The first boom section of a demolition machine is a welded box that bends with about 25 kN·m, and this part closes its underside between two side plates 370 mm apart. From the foot pivot, with x along the boom, it starts against thick foot ears at x = 140 mm, its outer face 75 mm below the pivot line, runs level to x = 220 mm and then follows two inner webs, whose inner faces are 172 mm apart, to a cylinder pin at x = 558 mm, 42 mm below the line, keeping its outer face 62 mm from that pin's axis. When the boom folds, a cylinder 125 mm across swings up through the middle of this face, its barrel from about x = 405 mm onward and the 16 mm pipe on its foot side from about x = 340 mm; 40 are needed a year.

The part is a skin of 8 mm S355, laser-cut and given one shallow bend of about 5° at x = 220 mm. One bent plate avoids a second cross weld at the bend, just where the tails of the stiff foot ears end inside the box.

It goes between the sides, so it can be welded to them along both edges. At 370 mm wide it would have no play in a gap of 370 mm, so it is 369 mm wide, with 0.5 mm free on each side. At its foot end it is butt welded to the ears, and further on it rests on the webs and ends below the cylinder pin. If the foot end were square and tight, a weld from outside would not fuse all of its 8 mm. So the outer 44.5 mm on each side, where it meets the ears, has a 45° bevel 6 mm deep ground on the outer face, and the 2 mm nose that this leaves stands 2 mm off the ear; a ledge on each ear backs the root.

From 65 mm past the bend a notch 144 mm wide runs out to the end. The 125 mm cylinder passes with 9.5 mm to spare on each side, and 14 mm of skin still stands inside each web for its weld. The notch's inner corners have a 60 mm radius, because a tight corner in a skin under changing load would start a crack.

The model, in OpenSCAD:

```openscad
// Lower boom front. Follows the webs as far as the pin of cylinder 2, and is notched for that cylinder when the boom is folded.

$fn = 192;

BOOM_1 = 870;
FORK_W = 420;
FORK_GAP = 280;  // between the ears
B1_HALF = 75;
B1_EAR = 140;
B1_SKIN = 8;
B1_SKIN_R = 18;
B1_BELLY_R = 62;
B1_NOTCH_X = 285;
B1_NOTCH_HALF = 72;
B1_SLOT_R = 60;
B1_SIDE = 25;
B1_TAIL = 220;
B1_INNER = FORK_W / 2 - B1_SIDE;
B1_PLAY = 0.5;  // on each side, to go in between the sides
B1_NOSE = 2;  // what the weld bevel leaves of the skin
B1_ROOT_GAP = 2;  // between that nose and the ear
B1_RAM_2 = [558, -42];
eps = 0.1;

function polar(radius, angle, about = [0, 0]) = about + radius * [cos(angle), sin(angle)];

function heading(a, b) = atan2(b[1] - a[1], b[0] - a[0]);

// The direction from a point that grazes a circle, which stays on its left; on its right for a negative radius.
function tangent_from(point, centre, radius) =
    heading(point, centre) - asin(radius / norm(centre - point));

y = B1_SKIN - B1_HALF;
belly = B1_BELLY_R - B1_SKIN;
slope = tangent_from([B1_TAIL, y], B1_RAM_2, belly);
root = B1_EAR + B1_ROOT_GAP;

// The section of the bent sheet
module strip() {
    outer = B1_SKIN_R + B1_SKIN;
    bend = [B1_TAIL + outer * tan(slope / 2), y - outer];
    steps = 6;
    polygon(concat(
        [polar(belly, slope - 90, B1_RAM_2)],
        [for (i = [0:steps]) polar(outer, 90 + slope * (1 - i / steps), bend)],
        [[B1_EAR, y], [B1_EAR, y - B1_SKIN]],
        [for (i = [0:steps]) polar(B1_SKIN_R, 90 + slope * i / steps, bend)],
        [polar(belly + B1_SKIN, slope - 90, B1_RAM_2)]
    ));
}

// Rounded at the tail, open at the front
module notch() {
    start = B1_NOTCH_X - B1_TAIL;
    hull() {
        for (s = [1, -1])
            translate([start + B1_SLOT_R, s * (B1_NOTCH_HALF - B1_SLOT_R)])
                circle(B1_SLOT_R);
        translate([start + B1_SLOT_R, -B1_NOTCH_HALF])
            square([BOOM_1 - start - B1_SLOT_R, 2 * B1_NOTCH_HALF]);
    }
}

module groove() {
    polygon([
        [B1_EAR - eps, y + eps],
        [B1_EAR - eps, y - B1_SKIN - eps],
        [root + B1_SKIN - B1_NOSE + eps, y - B1_SKIN - eps],
        [root, y - B1_NOSE],
        [root, y + eps]
    ]);
}

difference() {
    linear_extrude(2 * (B1_INNER - B1_PLAY), center = true)
        strip();

    translate([B1_TAIL, y, 0])
        rotate([0, 0, slope])
            rotate([90, 0, 0])
                linear_extrude(4 * B1_SKIN, center = true)
                    notch();

    for (s = [0, 1])  // for the butt weld to each ear
        mirror([0, 0, s])
            translate([0, 0, FORK_GAP / 2])
                linear_extrude(B1_INNER)
                    groove();
}
```
